Two parallel links keep the fork frame of a pallet truck upright as it rises. Each link is a pair of equal plates, so 1,200 plates are needed a year.

- Pivots: 175 mm apart, on Ø20 pins that must not turn in the plates. Each pin's Ø28 head has a notch 14.5 mm from its axis.
- Between the plates, at both ends, lies a 19 mm eye; the plates' inner faces are 24 mm apart.
- A Ø25 bar, 50 mm from the fork frame's pivot, joins the pair. It is 41.4 mm long and centred.
- Load: about 6 kN along each link, push or pull.
- The link swings 20° either side of level. It passes a wall whose far face is 84.4 mm from the body's pivot, through an opening 164 mm high, centred on that pivot and 58 wide. 25 mm must stay free above and below for fingers.

The finger gap sets the height. At 84.4 mm from the pivot a 20° swing moves the link's middle by 30.8 mm. Of the opening's half height of 82, 51.2 remain, measured upright. The gap is narrowest square to the link, where that is 48.1; less 25 for fingers, 23.1 are left for the plate's half height. I made it 22.5, with round ends of the same radius, so 25.6 stay free for fingers. A half height of 24 would leave only 24.1, 0.9 too little.

I cut it from 12.7 mm S355 by laser. The pair is then 49.4 over its outer faces, which leaves 4 mm or more to each side of the opening. Stress is low: at the joining bar's hole of Ø25.4 the section is 19.6 x 12.7, and 3 kN a plate makes 12 MPa. The bar ends 4 mm inside the outer face, so a weld fits into the hole.

The pin seats are reamed in line after the pair is welded. Beside each, toward the other pivot, a Ø4 hole takes a spring pin that catches the notch in the pin's head. It is drilled, as it is too small for the laser to cut true in this thickness.

The model, in build123d:

```python
"""Link plate, flat on z = 0. The body's pivot is the origin; the fork frame's lies 20 degrees below +x, as with the forks down."""

import math
from build123d import *

def polar(radius, angle, centre=(0, 0)):
    return (centre[0] + radius * math.cos(math.radians(angle)), centre[1] + radius * math.sin(math.radians(angle)))


def bearing(a, b):
    return math.degrees(math.atan2(b[1] - a[1], b[0] - a[0]))


T13 = 12.7
LEAD = 0.5
LIFT, LINK_L, LINK_RISE = 120, 175, 314
ROCKER_B = (205, 92)  # y and z, with the forks down, of a pivot on the fork frame that lies LINK_RISE below the link's
ROCKER_A = (ROCKER_B[0] - math.sqrt(LINK_L**2 - (LIFT / 2) ** 2), ROCKER_B[1] + LIFT / 2)
LINK_A, LINK_B = ((y, z + LINK_RISE) for y, z in (ROCKER_A, ROCKER_B))
CRANK_L, CRANK_ANGLE, ROCKER_SWING = 50.5, -130.5, -2 * bearing(ROCKER_A, ROCKER_B)
CRANK, CRANK_RAISED = (polar(CRANK_L, CRANK_ANGLE + swing, ROCKER_B) for swing in (0, ROCKER_SWING))
ROCKER_TUBE, LINK_TUBE = (polar(50, bearing(b, a), b) for a, b in ((ROCKER_A, ROCKER_B), (LINK_A, LINK_B)))
SPACER_D = 25
RAM_FOOT = (195, 272)
RAM_HEAD = (195, 512)
PIN_D = 20
MAIN_PIN_D = 25
HEAD_RIM = 4
SPRING_PIN_D = 4
KEEPER_R = {d: d / 2 + HEAD_RIM + 0.5 for d in (PIN_D, MAIN_PIN_D)}
KEEPER_WAY = {a: bearing(a, b) for a, b in ((ROCKER_A, ROCKER_B), (CRANK, ROCKER_B), (LINK_A, LINK_B), (LINK_B, LINK_A))} | {RAM_FOOT: 135, RAM_HEAD: -20, ROCKER_B: 45}
DOWN = (Align.CENTER, Align.CENTER, Align.MAX)


def facing_up(edges):
    face = Face(Wire.combine(edges)[0])
    return face if face.normal_at().Z > 0 else -face


def belt(circles):
    """The face that a belt encloses when it runs anticlockwise round circles (x, y, radius); a negative radius lies outside."""
    normals = [bearing(a, b) - math.degrees(math.acos((a[2] - b[2]) / math.dist(a[:2], b[:2]))) for a, b in zip(circles, circles[1:] + circles[:1])]
    edges = []
    for k, (circle, following) in enumerate(zip(circles, circles[1:] + circles[:1])):
        if circle[2]:
            way = math.copysign(1, circle[2])
            turn = way * (way * (normals[k] - normals[k - 1]) % 360)
            edges.append(Edge.make_three_point_arc(*(polar(circle[2], normals[k - 1] + turn * share, circle) for share in (0, 0.5, 1))))
        edges.append(Edge.make_line(polar(circle[2], normals[k], circle), polar(following[2], normals[k], following)))
    return facing_up(edges)


def hole(d, depth):
    Cylinder(d / 2, depth, align=DOWN, mode=Mode.SUBTRACT)


def seat(d, depth):
    hole(d, depth)
    Cone(d / 2, d / 2 + LEAD, LEAD, align=DOWN, mode=Mode.SUBTRACT)


def through_seat(d, thick):
    """With a lead-in at both faces."""
    seat(d, thick)
    with Locations(Pos(0, 0, -thick) * Rot(180, 0, 0)):
        seat(d, thick)


def holes(points, d):
    """Round holes in the sketch that is being drawn."""
    with Locations(*points):
        Circle(d / 2, mode=Mode.SUBTRACT)


def keepers(seats):
    """Where the keepers stand beside the headed pins among these seats (y, z, diameter)."""
    return [polar(KEEPER_R[d], KEEPER_WAY[y, z], (y, z)) for y, z, d in seats if d in KEEPER_R and (y, z) in KEEPER_WAY]


def shifted(points, by):
    return [(x + by[0], y + by[1], *rest) for x, y, *rest in points]


def about_first(seats, points=None):
    return shifted(points or seats, (-seats[0][0], -seats[0][1]))


LINK_SEATS = [(*at, PIN_D) for at in (LINK_A, LINK_B)]
outline = [(*LINK_A, 22.5), (*LINK_B, 22.5)]  # 23.1 at most, or fingers have less than 25 in the wall's opening
thick = T13
seats = LINK_SEATS
cut = [(*LINK_TUBE, SPACER_D + 0.4)]

with BuildPart() as plate:
    with BuildSketch():
        add(belt(about_first(seats, outline)))
        for y, z, d in [*cut, *[(*at, SPRING_PIN_D) for at in keepers(seats)]]:
            holes(about_first(seats, [(y, z)]), d)
    extrude(amount=thick)
    for y, z, d in about_first(seats):
        with Locations((y, z, thick)):
            through_seat(d, thick)

result = plate.part
```
